A toy quadcopter's face has a slanted eye window with a white 3 mm lamp behind it. Design the piece that fills the window and glows evenly.

Datum: the window's own axes, x level, y up the face, z outward, in mm.
- Window outline at z = 0: lower edge an arc through (2.7, -2.4), (-0.4, -1.7), (-2.7, 0.5); upper edge an arc through (-2.7, 2.6), (-0.1, 1.3), (2.7, 0.1); upright ends; corners of 0.5 radius.
- The window is cut through the face near z = 0 and widens outward: 12 degrees on each long edge, 2 degrees on each end.
- The lamp's dome comes to 2.4 mm behind z = 0.
- The face is moulded in ABS.
- It goes in from outside and must not fall through or work loose when the 43 g craft drops 1.5 m.
- 200,000 a year.

The window's taper can do the locating. The lens follows it with 0.03 mm of gap at the middle of the long edges, closing to nothing at the upper edge's high end, and 0.1 mm at the ends, so it stops on the two 12 degree flanks and never jams on the steep ends. Pushed in from outside, it cannot pass through. The thin gap then takes cement.

Opal polystyrene, injection moulded, scatters the lamp's spot over the whole eye and bonds readily. The body reaches 1 mm behind the reference plane, which leaves 1.4 mm to the lamp. In front it ends 0.6 mm ahead of that plane, and the last 0.3 mm is bevelled so that no sharp rim is left to catch. The total thickness is 1.6 mm. All its flanks taper the same way up to the bevel, so it leaves a simple two-part mould.

CAD program (build123d, mm):

```python
"""Right lens."""

import math
from build123d import *

EYE = [(-2.7, -2.4), (0.4, -1.7), (2.7, 0.5), (2.7, 2.6), (0.1, 1.3), (-2.7, 0.1)]  # level, away from the nose (the brief's -x; eye() turns the sign), and up the face; upright ends
EYE_CORNER, EYE_DRAFT, EYE_TAPER = 0.5, 2, 12  # the lens stops on the taper of the long edges
LENS_RIM, LENS_BEVEL = 0.3, 0.3
LENS_DEPTH, LENS_GAP, LENS_END_GAP = 1, 0.03, 0.1


def tan(degrees):
    return math.tan(math.radians(degrees))


def eye(side, z, gap=0, end_gap=0):
    """A section of the taper in which a lens seats."""
    taller, longer = z * tan(EYE_TAPER) - gap, 1 + (z * tan(EYE_DRAFT) - end_gap) / EYE[2][0]
    points = [(-side * x * longer, y + edge * taller) for (x, y), edge in zip(EYE, (-1, -1, -1, 1, 1, 1))]
    with BuildSketch(Plane.XY.offset(z)) as outline:
        with BuildLine():
            ThreePointArc(points[:3])
            Line(points[2:4])
            ThreePointArc(points[3:])
            Line(points[-1], points[0])
        make_face()
        fillet(outline.vertices(), EYE_CORNER)
    return outline.sketch


with BuildPart() as lens:
    loft([*(eye(1, z, LENS_GAP, LENS_END_GAP) for z in (-LENS_DEPTH, LENS_RIM)), eye(1, LENS_RIM + LENS_BEVEL, LENS_BEVEL, LENS_BEVEL)], ruled=True)

result = lens.part
```
